- Two of these clamp the slipping wheel of a small robot brake between them and turn with the motor shaft.
- Shaft: Ø14.96 with two flats 13.56 apart. The ring must slide along it as the linings wear.
- On one face a friction lining is bonded, Ø23 outside, Ø15.2 inside, 1 mm thick.
- On the other face presses either a disc spring with its Ø23 edge, 160 N, or a flat spacer round the shaft.
- Each ring takes half the brake's torque, 0.7 Nm at the highest friction, in both directions and as a shock.
- A locking pin passes 17 mm from the shaft's axis. Beside one of the two rings it runs in a fixed guide, which comes within 15.5 mm of the axis. Both must stay clear.
- Up to 2 mm of length is free for each ring.
- 18,000 a year. Dry, but a trace of oil is possible.

The torque reaches the shaft at the corners of the two flats, about 6.3 mm apart along each flat, so each loaded corner takes 0.7 / 0.0063 = 110 N in shocks. A soft ring could be peened there and then bind as it slides. Hard stainless strip, spring steel 301, needs no heat treatment after blanking and doesn't rust under the lining.

The shape is flat and 18,000 are needed, so a compound die cuts bore and outline in one stroke. They stay concentric, and tumbling takes off the burr.

The bore is Ø15.2 with flats 13.7 apart: 0.14 mm of play across the flats lets it slide. Outside it is Ø24, which supports the whole lining with 0.5 mm to spare and stays 3.5 mm from the locking pin's guide and 5 mm from the pin. At 1.52 mm thick it spreads the disc spring's edge load over the lining and gives the flats enough width to bear on.

The model, in CadQuery:

```python
"""Wrist thrust ring."""

import cadquery as cq

PUNCHED_PLAY = 0.2
THRUST_T = 1.52

end_d = 15
flats = 13.6
lining_d = 23


def thrust_bore():
    """A round hole with two flats."""
    flat_sides = cq.Workplane("XY").rect(flats + PUNCHED_PLAY / 2, 2 * end_d).extrude(THRUST_T)
    return cq.Workplane("XY").circle((end_d + PUNCHED_PLAY) / 2).extrude(THRUST_T).intersect(flat_sides)


result = cq.Workplane("XY").circle(lining_d / 2 + 0.5).extrude(THRUST_T).cut(thrust_bore())
```
